Three keys on top of a household robot vacuum are cut free in one rigid plastic strip. Dust must not get into the slits round them.

- The strip's face is 65 x 19 mm with round ends. It sits in an opening of 65.4 x 19.4 mm.
- The glossy cover round it stands 0.5 mm above the strip along the front edge and 1.0 mm along the rear edge.
- The keys are 10 mm across, 22 mm apart on the long centre line. The slit round each is 1.2 mm wide at the key's far edge and at its sides; it opens to 4.2 mm on either side of the 4 mm wide arm that the key hangs on.
- A pressed key tilts; its far edge sinks 0.7 mm.
- The keys must still be easy to press and come back by themselves.
- Fingers, household dust, damp cloths.
- 300,000 a year.

The slits have to be bridged by something that stretches. Where a key's edge sinks 0.7 mm beside a 1.2 mm slit, the bridge grows from 1.2 to 1.39 mm, or 16 %. Soft PVC takes that and springs back; a hard film would hold the keys up.

One plain piece covers the whole strip, 65 x 19 mm with the same round ends, so its edge lies close against the cover, where a finger can hardly lift it. It is 0.5 mm thick. That brings it level with the cover along the front edge and leaves it 0.5 mm sunk at the rear.

It is cut from self-adhesive sheet on a steel-rule die. The outline has no holes or fine detail, so the die is simple and the film needs no mould.

CAD program (CadQuery, mm):

```python
"""Button film. Soft vinyl; it keeps the dust out of the slits round the keys."""

import cadquery as cq

BUTTON_SIZE = (65, 19)
FILM_T = 0.5

length, width = BUTTON_SIZE
film = (
    cq.Workplane("XY")
    .box(length, width, FILM_T, centered=(True, True, False))
    .edges("|Z")
    .fillet(width / 2 - 0.05)
)

result = film
```
